Please join a gearmotor to the top of a pump housing so that their shafts line up.

The housing's top face is z = 0.
- Housing: 58 mm outside, 42 mm bore, four M4 threads on a 25 mm radius at 45, 135, 225 and 315 degrees, 11.5 mm deep.
- Gearmotor, above: 42 mm in diameter. Its front has a centring boss 25 mm across and 2.5 mm high, four M4 threads 8 mm deep on a 16 mm radius, and a shaft 22 mm long.
- Pump shaft: ends at z = −18, and the two shafts must not touch.
- Coupling: its upper end is at z = −4 and needs at least 10 mm of the motor's shaft.

Torque peaks at 2.2 N m. The place is dry, inside a sealed hull. The motor should come off without opening the pump. 40 a year.

Both neighbours have threads and neither has through holes, so a separate plate takes screws from both sides. The motor is screwed on from below first, and then the plate is screwed to the housing from above. It is turned from 6061-T6 bar and drilled.

Thickness follows from the shafts. At 6 mm the motor's shaft ends at z = −16, 2 mm clear of the pump's, with 12 mm inside the coupling.

A 41.95 mm spigot, 2 mm deep, centres the plate in the housing, and a 25.1 mm bore centres the motor's boss. Both are turned on one axis, so the coupling has little offset to take up.

All eight holes are 4.5 mm. The outer four sit on the 25 mm radius, where 7 mm screw heads clear the motor by 0.5 mm and stay inside the plate's 58 mm. At 2.2 N m each motor screw sees only 2200 / (4 x 16) = 34 N.

The model, in FreeCAD:

```python
"""Motor plate."""

import math

import FreeCAD as App
import Part
from FreeCAD import Vector

HOUSING_D = 58
HOUSING_SCREW_R = 25
LANTERN_D = 42
PLATE_T, PLATE_SPIGOT = 6, 2
MOTOR_BOSS_D = 25
MOTOR_SCREW_R = 16
CLEAR = {3: 3.4, 4: 4.5, 5: 5.5, 6: 6.6}  # ISO 273, medium


def polar(r, angle):
    return r * math.cos(math.radians(angle)), r * math.sin(math.radians(angle))


def half_section(corners):
    """Half the section of a round piece. A corner is (r, z), or (r, z, chamfer)."""
    spots = [Vector(c[0], 0, c[1]) for c in corners]
    points = []
    for i, corner in enumerate(corners):
        spot = spots[i]
        if len(corner) > 2:
            for other in (spots[i - 1], spots[(i + 1) % len(spots)]):
                points.append(spot + (other - spot).normalize() * corner[2])
        else:
            points.append(spot)
    return Part.Face(Part.makePolygon(points + points[:1]))


HOUSING_SCREWS = [polar(HOUSING_SCREW_R, a) for a in (45, 135, 225, 315)]
MOTOR_SCREWS = [polar(MOTOR_SCREW_R, a) for a in (45, 135, 225, 315)]
MOTOR_PLATE = [(MOTOR_BOSS_D / 2 + 0.05, -PLATE_SPIGOT, 0.3), (LANTERN_D / 2 - 0.025, -PLATE_SPIGOT, 0.5), (LANTERN_D / 2 - 0.025, 0), (HOUSING_D / 2, 0, 0.3),
               (HOUSING_D / 2, PLATE_T, 0.3), (MOTOR_BOSS_D / 2 + 0.05, PLATE_T, 0.5)]

plate = half_section(MOTOR_PLATE).revolve(Vector(0, 0, 0), Vector(0, 0, 1), 360)
holes = [Part.makeCylinder(CLEAR[4] / 2, PLATE_T + PLATE_SPIGOT + 2, Vector(x, y, -PLATE_SPIGOT - 1))
         for x, y in HOUSING_SCREWS + MOTOR_SCREWS]
plate = plate.cut(holes)

result = plate
Part.show(result)
```
